Design the holder for one tier of a battery; four tiers are stacked on an M5 tie rod in a tube of 73 mm bore.

- Six lithium-ion cells, 21.2 mm diameter and up to 70.8 mm long, on a 47 mm circle.
- Copper straps 0.3 mm thick are welded to both ends of the cells while the tier lies open. On each end two half-ring straps cover radius 16 to 31, with a 6 mm gap between them along the x axis. They must not touch each other. Only the stack's last end has one full ring instead.
- Each strap meets its partner on the next tier, and the two are soldered at tabs near the rim. Sense leads of 1 mm pass there too, every 60° from the x axis.
- The rod's clamping force must not reach the cells.
- A tier turned the wrong way round would short the battery, so it must not go together.
- 160 a year.

The rod's force goes through a central hub that is 0.2 mm longer at each end than the longest cell with its two straps: 70.8 + 2 × 0.3 + 2 × 0.2 = 71.8 mm. Hub then stands on hub, and the cells only hang in the holder, glued in midway. A hub of 71.4 mm would leave the longest cells no play: sintering can bring it out 0.2 mm short, and 1 kN from the rod squeezes it by another 0.1 mm, so that the rod would press on the cells. With the added 0.4 mm, 0.1 mm of play is left even then. The thin tabs are bent together for soldering. Four tiers grow by 1.6 mm, for which tube and rod have room.

Two discs of 72.4 mm hold the cells near their ends, in holes of 21.6 mm. Between them the body shrinks to a waist, and the hub is hollow except for a 5.5 mm guide for the rod at each end. Sintered PA12 makes this in one piece, insulates, and needs no mould.

The discs stand back 1 mm from the hub's ends, which leaves room for the straps. Two ribs, 1.2 mm wide, fill part of the gap between the half rings and run into grooves in the next tier. Two pegs, 5 and 3.5 mm in diameter, enter matching sockets, so a tier that is the right way up seats at one angle only. Upside down, though, it turns its sockets to its neighbour's sockets: with these two pegs alone nothing would stand between them, and the straps would touch at any angle. So the socket end has a third peg, 6 mm in diameter and 2.5 mm long, at x = 8 mm, too thick for the other sockets; the peg end has a 6.3 mm socket for it, 3 mm deep. Where two peg ends meet, each has two pegs but only one socket that could take them, so they stay apart too. The plate that closes the stack needs the same 6.3 mm socket at x = 8 mm, which is asked of its designer. Six notches in the rim give the soldering iron and the sense leads their way.

The part in CadQuery (millimetres):

```python
"""Cell holder. Its hub runs on the tie rod and is longer than the longest cell with its straps, so that the rod clamps the holders and not the cells. The pegs hold two tiers' straps apart until they are in line and the same way up."""

import cadquery as cq

LEAD_IN = 0.5
CLEAR = {2: 2.4, 3: 3.4, 4: 4.5, 5: 5.5, 6: 6.6, 8: 8.5, 10: 10.2}
CELL_D = 21.2
CELL_L = 70.8
CELL_R = 23.5
CELLS = 6
HOLDER_D = 72.4
STRAP_T = 0.3
HOLDER_END, HOLDER_WAIST, HOLDER_HUB, HOLDER_BORE, HOLDER_RELIEF = 10, 16, 12.2, 9.5, 1
HUB_PLAY = 0.2  # the hub stands so far beyond the straps at each end
PEGS, PEG_L, PEG_PLAY = {8: 5, -8: 3.5}, 2.5, 0.3  # place and diameter; they differ, so that a tier can't seat half a turn round
THIRD_PEG_X, THIRD_PEG_D = 8, 6  # on the socket end; too thick for the other sockets, so that a tier can't seat upside down
RIB_R0, RIB_R1, RIB_W, RIB_H, RIB_GROOVE = 14, 28, 1.2, 1.5, 4
TIER = CELL_L + 2 * STRAP_T + 2 * HUB_PLAY


def turned(*corners):
    """Revolves a half section of (radius, z) corners."""
    return cq.Workplane("XZ").polyline(corners).close().revolve(360, (0, 0), (0, 1))


def cylinder(x, y, z, diameter, height):
    return cq.Workplane("XY", origin=(x, y, z)).circle(diameter / 2).extrude(height)


def rib_pair(length, width, height, z):
    return cq.Workplane("XY", origin=(0, 0, z)).rarray(RIB_R0 + RIB_R1, 1, 2, 1).rect(length, width).extrude(height)


def tier_sockets(depth, z):
    """Sockets for a tier's pegs, and grooves for its ribs."""
    sockets = rib_pair(RIB_R1 - RIB_R0 + 1, RIB_GROOVE, depth, z - depth)
    for y, diameter in PEGS.items():
        sockets = sockets.add(cylinder(0, y, z - depth, diameter + PEG_PLAY, depth))
    return sockets.combine()


pilot = CLEAR[5] / 2
half = [(HOLDER_BORE, 2 * HOLDER_END), (pilot, HOLDER_END / 2), (pilot, LEAD_IN), (pilot + LEAD_IN, 0), (HOLDER_HUB, 0), (HOLDER_HUB, HOLDER_RELIEF),
        (HOLDER_D / 2, HOLDER_RELIEF), (HOLDER_D / 2, HOLDER_END), (HOLDER_WAIST, HOLDER_END)]
part = turned(*half, *((r, TIER - z) for r, z in reversed(half)))
part = part.cut(cq.Workplane("XY").polarArray(CELL_R, 30, 360, CELLS).circle(CELL_D / 2 + 0.2).extrude(TIER))
part = part.cut(cq.Workplane("XY").polarArray(HOLDER_D / 2, 0, 360, CELLS).circle(6.5).extrude(TIER))  # ways for the balance leads
part = part.union(rib_pair(RIB_R1 - RIB_R0, RIB_W, HOLDER_RELIEF + RIB_H, -RIB_H))  # ribs between the straps
for y, diameter in PEGS.items():
    part = part.union(cylinder(0, y, -PEG_L, diameter, PEG_L))
part = part.union(cylinder(THIRD_PEG_X, 0, TIER, THIRD_PEG_D, PEG_L))
for end in "<Z", ">Z":  # the pegs' tips
    part = part.faces(end).edges().chamfer(LEAD_IN)
part = part.cut(tier_sockets(PEG_L + LEAD_IN, TIER))
part = part.cut(cylinder(THIRD_PEG_X, 0, 0, THIRD_PEG_D + PEG_PLAY, PEG_L + LEAD_IN))  # socket for the next tier's third peg

result = part
```
